A bevel gear turns half exposed on a robot's wrist, dipping in fluid grease. The cap must cover it and keep the grease in. Datum: the crossing of gear axis x and upright axis z; mm.

- Flat wrist face at x = -33: nine M3 threads on radius 48, every 25° from -10° to 190°, where 90° is up. Joint made with sealant.
- Ledge at z = -21: M3 threads at x = -14, y = ±38.5; a 1 mm gasket, 0.85 when squeezed. A window in the ledge, x = -33 to -19.6 and y = ±36, must be covered.
- Gear: 64 across, reaching x = -28.4.
- A 32 mm guide tube stands on the ledge round the z axis, up to z = -9. It is pressed in from above after the cap is on.
- Load: knocks only.
- Filament and leads sweep past outside, so no sharp edges.
- 300 a year.

The joint has two planes, so the cap has two parts: an arch on the upright face and a foot on the ledge. The shape is easy to cast on its back in green sand, and A356 keeps it light.

The arch has a 55 mm radius. A 69 mm recess, 5.5 mm deep, clears the gear by about 2.5 mm round the rim and 0.9 mm in front, and leaves a 3.5 mm wall. Round it is a land of some 20 mm for the sealant and the nine screws.

The foot is 13 mm high, so it stays stiff between its two screws and presses the gasket along the window's three free edges. It is forked round the guide tube with 0.5 mm to spare. The heads are sunk, and tumbling rounds the edges that the leads may touch.

The part in FreeCAD (millimetres):

```python
"""Wrist cap."""

import FreeCAD as App
import Part
from FreeCAD import Vector
from math import cos, radians, sin, tan

PX, PY, PZ = Vector(1, 0, 0), Vector(0, 1, 0), Vector(0, 0, 1)
CLEAR = {3: 3.4, 4: 4.5, 5: 5.5, 6: 6.6, 8: 9, 10: 11, 16: 18}  # ISO 273, medium; M16 is 0.5 wider
STOCK = 3  # machining allowance on castings
DRAFT = 1.5


def polar(r, angle):
    return r * cos(radians(angle)), r * sin(radians(angle))


def clearing(at, out, m, depth, bore):
    """A through hole for a screw, with a counterbore: diameter, depth."""
    wide, low = bore
    hole = Part.makeCylinder(CLEAR[m] / 2, depth + 1, at, out * -1)
    return hole.fuse(Part.makeCylinder(wide / 2, low + 4, at - out * low, out))


GASKET_SET = 0.85
DISC_X = (-58, -33)
RING_Z = (-59.5, -21)
BEVEL_ROOM_D = 69
CAP_R, CAP_X, CAP_FOOT_X, CAP_FOOT_Z, CAP_FOOT_HALF = 55, -24, 8, -7, 44
CAP_SCREWS = [polar(48, a) for a in range(-10, 191, 25)]
GUIDE_D = 32
CAP_FORK_R = GUIDE_D / 2 + 0.5
CAP_FOOT_SCREWS, CAP_FOOT_SEAT = [(-14, -38.5), (-14, 38.5)], RING_Z[1] + GASKET_SET
CAP_HOLES = [clearing(Vector(CAP_X, y, z), PX, 3, CAP_X - DISC_X[1], (6.5, 3)) for y, z in CAP_SCREWS]
CAP_FOOT_HOLES = [clearing(Vector(x, y, CAP_FOOT_Z), PZ, 3, CAP_FOOT_Z - CAP_FOOT_SEAT, (6.5, 4)) for x, y in CAP_FOOT_SCREWS]


def prism(points, way):
    """The outline extruded."""
    return Part.Face(Part.makePolygon(points + points[:1])).extrude(way)


def edges_at(shape, x, z):
    """Edges along y at a place (x, z)."""
    return [e for e in shape.Edges
            if all(abs(v.X - x) < 1e-4 and abs(v.Z - z) < 1e-4 for v in e.Vertexes)]


def boss(d, start, end, edge):
    """A round boss that narrows from start to end."""
    top = d / 2 - (end - start) * tan(radians(DRAFT))
    solid = Part.makeCone(d / 2, top, end - start, Vector(start, 0, 0), PX)
    return solid.makeFillet(edge, [e for e in solid.Edges if abs(e.CenterOfMass.x - end) < 1e-4])


def wrist_cap_outside():
    """An arch on the upright face, and a forked foot on the ledge."""
    back, low = DISC_X[1] - STOCK, RING_Z[1] - STOCK

    side = [(back, low), (CAP_FOOT_X, low), (CAP_FOOT_X, CAP_FOOT_Z - 0.5),
            (CAP_X - 0.5, CAP_FOOT_Z + 0.5), (CAP_X - 0.5, 8), (back, 8)]
    foot = prism([Vector(x, -50, z) for x, z in side], PY * 100)
    foot = foot.makeFillet(3, edges_at(foot, CAP_FOOT_X, CAP_FOOT_Z - 0.5))
    foot = foot.makeFillet(10, edges_at(foot, CAP_X - 0.5, CAP_FOOT_Z + 0.5))

    plan = [(back, -CAP_FOOT_HALF), (CAP_FOOT_X + 1, 1 - CAP_FOOT_HALF),
            (CAP_FOOT_X + 1, CAP_FOOT_HALF - 1), (back, CAP_FOOT_HALF)]
    foot = foot.common(prism([Vector(x, y, low - 1) for x, y in plan], PZ * 40))

    fork = Part.makeBox(CAP_FOOT_X + 20 + CAP_FORK_R, 2 * CAP_FORK_R, CAP_FOOT_Z + 4 - (low - 1),
                        Vector(-CAP_FORK_R, -CAP_FORK_R, low - 1))
    fork = fork.makeFillet(CAP_FORK_R - 0.5, [
        e for e in fork.Edges
        if all(abs(v.X + CAP_FORK_R) < 1e-4 for v in e.Vertexes)
        and abs(abs(e.CenterOfMass.y) - CAP_FORK_R) < 1e-4
        and e.BoundBox.ZLength > 1
    ])
    foot = foot.cut(fork)

    return boss(2 * CAP_R, back, CAP_X, 2.5).fuse(foot).removeSplitter()


# Flat machined faces: the upright one and the ledge
cap = wrist_cap_outside().common(Part.makeBox(60, 130, 90, Vector(DISC_X[1], -65, CAP_FOOT_SEAT)))

# Room for the bevel gear
cap = cap.cut(Part.makeCylinder(BEVEL_ROOM_D / 2, 5.5 + 1, Vector(DISC_X[1] - 1, 0, 0), PX))

for hole in CAP_HOLES + CAP_FOOT_HOLES:
    cap = cap.cut(hole)

result = cap.removeSplitter()
Part.show(result)
```
